- Carries the fuel tank in the nose of a small helicopter, above the ignition unit.
- It goes into an open-topped tray, 106 mm wide inside. Datum: the rear pair of screw holes in the tray's walls, 11 mm below their top edge. A second pair is 28 mm further forward. All take M4.
- The tank's base is 136 x 104 mm, from 2 mm behind the datum to 134 ahead of it, and must stand above the tray's edges. Its edges are rounded by 15 mm, so it rests on a flat of 106 x 74 mm. A steel band round tank and tray, 59 mm ahead of the datum, holds it down.
- The ignition unit's top is 21 mm below the datum.
- Full, the tank weighs 1.6 kg; landings reach 4 g.
- Screws go in from outside, and nobody can reach behind the walls.
- Petrol, vibration. 150 a year.

An upturned channel of 2 mm 5052 sheet fits the tray: 106 mm wide and 148 long, so the tank stands fully on it. Laser and press brake make it without tools of its own, and 5052 bends to a 2 mm inside radius.

The flanges are 22 mm high. They reach 9 mm below the screws, so 12 mm of air is left above the ignition. The top stands 2 mm over the tray's edges.

Nobody can hold a nut inside, so the four holes are 5.4 mm, for M4 clinch nuts.

The tank's middle is 38 mm ahead of the front screws. At 4 g that is 63 N x 38 mm = 2,400 N mm on two flanges of 161 mm³ each: 7 MPa. The band gives no help here: it pulls the tank down on the shelf, and that adds to the load. It sits 31 mm ahead of the front screws. If it pulls with 300 N, say, that adds 300 N x 31 mm = 9,300 N mm, which makes 11,700 N mm and 36 MPa; 5052-H32 yields at about 190. There is metal to spare, so a 98 x 60 mm window takes out 30 g. It leaves a rim of 3 to 7 mm under the tank's flat, so its edge must be well deburred.

The model, in FreeCAD:

```python
"""Fuel shelf, drawn upside down: its top lies on z = 0, and its rear end on x = 0, 12 mm behind the datum."""

import FreeCAD as App
import Part
from FreeCAD import Vector

Y = Vector(0, 1, 0)
PLATE_Y = 55
TRAY_X, TRAY_Z, TRAY_H, SHEET_T, BEND_R = (272, 462), 272, 58, 2, 2
TRAY_SCREWS = [(326, 319), (354, 319)]


def hole(d, depth, at, way):
    return Part.makeCylinder(d / 2, depth, Vector(*at), way)


def window(x, y, radius, depth):
    box = Part.makeBox(x[1] - x[0], y[1] - y[0], depth, Vector(x[0], y[0], 0))
    corners = [e for e in box.Edges if abs(e.CenterOfMass.z - depth / 2) < 1e-6]
    return box.makeFillet(radius, corners)


def trough(width, height, length, radius, at):
    """A block along x whose two long bottom edges are rounded."""
    x, z = at
    box = Part.makeBox(length, width, height, Vector(x, -width / 2, z))
    bends = [e for e in box.Edges
             if abs(e.CenterOfMass.z - z) < 1e-6 and abs(e.CenterOfMass.y) > 1e-6]
    return box.makeFillet(radius, bends)


def channel(width, height, length):
    """A U of sheet along x, its floor on z = 0."""
    outside = trough(width, height, length, BEND_R + SHEET_T, (0, 0))
    inside = trough(width - 2 * SHEET_T, height, length + 2, BEND_R, (-1, SHEET_T))
    return outside.cut(inside)


CLINCH_HOLE = 5.4  # for M4
SHELF_X, SHELF_Z, SHELF_H = (TRAY_SCREWS[0][0] - 12, TRAY_X[1]), TRAY_Z + TRAY_H + SHEET_T, 22


def make_fuel_shelf():
    shelf = channel(2 * (PLATE_Y - SHEET_T), SHELF_H, SHELF_X[1] - SHELF_X[0])
    for x, z in TRAY_SCREWS:
        shelf = shelf.cut(hole(CLINCH_HOLE, 2 * PLATE_Y, (x - SHELF_X[0], -PLATE_Y, SHELF_Z - z), Y))
    return shelf.cut(window((30, 128), (-30, 30), 15, SHEET_T))


result = make_fuel_shelf()
Part.show(result)
```
